Under a glove box workstation, a welded stainless cupboard holds a bottle that collects overflowing condensate. This part roofs the cupboard.
- Covers a box measuring 866 mm across its sides and 700 mm from front to back. The sides end 705.6 mm above the cupboard's base.
- Trolley rails pass 730 mm above the base.
- The doors reach up to 624 mm and open forward; they must stay free.
- A 10 mm hose comes straight down to the bottle, 126 mm right of the cupboard's middle and 602 mm behind its front. It runs in a rubber grommet with a 14 mm neck and a groove 1.2 mm wide.
- Spilt water and cleaning fluid must run off outside the cupboard.
- We need 100 a year.

Water has to run off outside, so the top fits over the box like a lid. It is a shallow pan of 1.2 mm stainless steel 430, laser cut and folded down 28 mm on all four edges. Inside the folds it measures 867 x 701 mm, 0.5 mm a side more than the box, and it laps the sides by about 26 mm. The welds lie under this lap. Folded sheet varies by a few tenths of a millimetre, so with no play between folds and box many tops would jam; welding draws the 0.5 mm a side shut.

The front fold ends 680 mm above the base, 56 mm over the doors. The upper face is at 708 mm, which leaves 22 mm under the trolley's rails.

The folds stop about 3 mm short of each corner, so that neighbouring bends don't run into each other. This leaves an open notch at each corner that reaches over the upper edge of the sides, 1.2 mm below the sheet, and left open it would let water in. The four notches are therefore filled with neutral-cure silicone, pressed in under the sheet, once the top is welded on.

The sheet's thickness suits the grommet's groove. Its 14 mm hole is cut with the blank, straight above the bottle, and the rubber keeps the cut edge off the hose.

The model, in build123d:

```python
"""Cupboard top. It lies upside down: z runs down from the upper face, and from the middle of the sheet x runs right and y forward."""

from math import cos, radians, sin
from build123d import *

CUP_X = 321
CUP_Y = 45
CUP_W = 866
CUP_D = 700
SHEET = 1.2
TOP_LIP = 28
PLAY = 0.5  # between each fold and the box; welding draws it shut
LOCK_X = 447
THICK = 20
FRAME_Y = 240
LOCK_D = 320
BOX_Y = FRAME_Y + THICK
BUBBLER_OUT = 47
GROMMET = 14
BUBBLER_Y = BOX_Y + LOCK_D + THICK + BUBBLER_OUT
UNDER = (Align.CENTER, Align.CENTER, Align.MAX)
CUT = Mode.SUBTRACT


def drill(places, d, depth):
    with Locations(*places):
        Cylinder(d / 2, depth, align=UNDER, mode=CUT)


def channel(width, legs, t, length, turn=0, r=None, more=()):
    """Sheet bent up at both ends of its width; more: further corners after the second leg."""
    x = (width - t) / 2
    with BuildSketch(Plane.XZ.rotated((0, 0, turn))) as section:
        with BuildLine():
            FilletPolyline(*[(-x, legs[0])] * bool(legs[0]), (-x if legs[0] else -width / 2, t / 2), (x, t / 2), (x, legs[1]), *more, radius=(r or t) + t / 2)
        trace(line_width=t)
    extrude(section.sketch, length / 2, dir=(sin(radians(turn)), cos(radians(turn)), 0), both=True)


def pan(w, h, lip, t=SHEET, sides=None):
    channel(w, (sides or lip,) * 2, t, h - 4 * t - 1)
    channel(h, (lip, lip), t, w - 4 * t - 1, turn=90)


with BuildPart() as p:
    pan(CUP_W + 2 * (SHEET + PLAY), CUP_D + 2 * (SHEET + PLAY), TOP_LIP)  # its open corners are filled with silicone after welding
    drill([Pos(LOCK_X - CUP_X, CUP_Y + CUP_D / 2 - BUBBLER_Y, SHEET)], GROMMET, SHEET)  # overflow hose

result = p.part
```
